- Carries two lithium packs in a small survey boat. The user lifts them out through a hatch for charging.
- Each pack is 236 × 123 × 87 mm and 4.5 kg. They lie side by side, lengthwise, on a 2 mm mat. Sponge stops, 9 mm thick, go at both ends and between them, slightly squeezed.
- Two 25 mm webbing straps with flat hooks cross both packs, 74 mm either side of the packs' middle. They are hooked by hand from above.
- The tray hangs between two bulkheads whose faces are 256 mm apart; the packs' middle is midway. M5 screws sit 90 mm to each side of the centreline, 18 mm above the tray's underside.
- Flotation foam begins 135 mm from the centreline. From 42 mm above the tray's underside it slopes away outward, to make room for the fingers that hook the straps.
- Shocks of 3 g in any direction: 265 N from both packs.
- Damp air, now and then bilge water. 150 a year.

Nine kilograms at 3 g need a stiff pan with strong strap points close to the packs' tops, where a hand can reach them. One blank of 1.9 mm aluminium 5052 does it with four bends and no welding. The corners stay open, so the sides fold freely.

The end flanges meet the bulkheads and take four M5 screws. Inside, 252 mm holds the packs and squeezes each end stop from 9 to about 8 mm. The 258 mm inner width leaves about 2 mm beside each pack.

The walls are 28 mm high, except for four lugs, 44 mm wide, that rise to 72. Each has a slot of 29 × 6 mm under an 8 mm bar for the strap's hook. If the packs pull up with 265 N, each bar carries 66 N and bends at about 24 MPa.

The part in CadQuery (millimetres):

```python
"""Battery tray: x runs forward from the boat's stern, with the packs' middle at 532, y to port from the centreline, z up from the tray's underside."""

import cadquery as cq

BEAM = 488
SHEET_T, BEND_R, FLANGE_H = 1.9, 2.5, 28
BULKHEAD_T = 4
MID_X = 400
FORE_X = 660
TRAY_BOLT_Y = 90
BOLT_UP = 18
TRAY_HALF = 129
STRAP_X = (458, 606)
STRAP_W = 25
LUG_W, LUG_H, LUG_BAR, LUG_SLOT = 44, 72, 8, 6  # the straps hook into four lugs, just under the packs' tops

x0, bend, half = MID_X + BULKHEAD_T, SHEET_T + BEND_R, TRAY_HALF + SHEET_T
aft, fore, w = x0 + bend + 5, FORE_X - bend - 5, LUG_W / 2


def channel(x0, x1, high=FLANGE_H, plane="XZ"):
    """The section of a channel in bent sheet, x0 to x1 over its outer faces."""
    return (
        cq.Workplane(plane)
        .moveTo(x0, high)
        .lineTo(x0, bend)
        .tangentArcPoint((bend, -bend))
        .lineTo(x1 - bend, 0)
        .tangentArcPoint((bend, bend))
        .lineTo(x1, high)
        .lineTo(x1 - SHEET_T, high)
        .lineTo(x1 - SHEET_T, bend)
        .tangentArcPoint((-BEND_R, -BEND_R))
        .lineTo(x0 + bend, SHEET_T)
        .tangentArcPoint((-BEND_R, BEND_R))
        .lineTo(x0 + SHEET_T, high)
        .close()
    )


# side flanges, with the lugs and their strap slots
lugs = [corner for x in STRAP_X for corner in ((x - w, FLANGE_H), (x - w, LUG_H), (x + w, LUG_H), (x + w, FLANGE_H))]
slots = (
    cq.Workplane("XZ")
    .pushPoints([(x, LUG_H - LUG_BAR - LUG_SLOT / 2) for x in STRAP_X])
    .rect(STRAP_W + 4, LUG_SLOT)
    .extrude(BEAM, both=True)
    .edges("|Y")
    .fillet(1.5)
)
side = (
    cq.Workplane("XZ")
    .polyline([(aft, 0), (aft, FLANGE_H), *lugs, (fore, FLANGE_H), (fore, 0)])
    .close()
    .extrude(BEAM, both=True)
    .edges("|Y and (not <Z)")
    .fillet(5)
    .cut(slots)
)
sides = channel(-half, half, LUG_H, "YZ").extrude(FORE_X).intersect(side)

# end flanges, bolted to the bulkheads
bolt_holes = (
    cq.Workplane("YZ")
    .pushPoints([(TRAY_BOLT_Y, BOLT_UP), (-TRAY_BOLT_Y, BOLT_UP)])
    .circle(5.5 / 2)
    .extrude(FORE_X + 1)
)
ends = (
    channel(x0, FORE_X)
    .extrude(half - bend - 5, both=True)
    .edges("|X and >Z")
    .fillet(5)
    .cut(bolt_holes)
)

result = sides.union(ends)
```
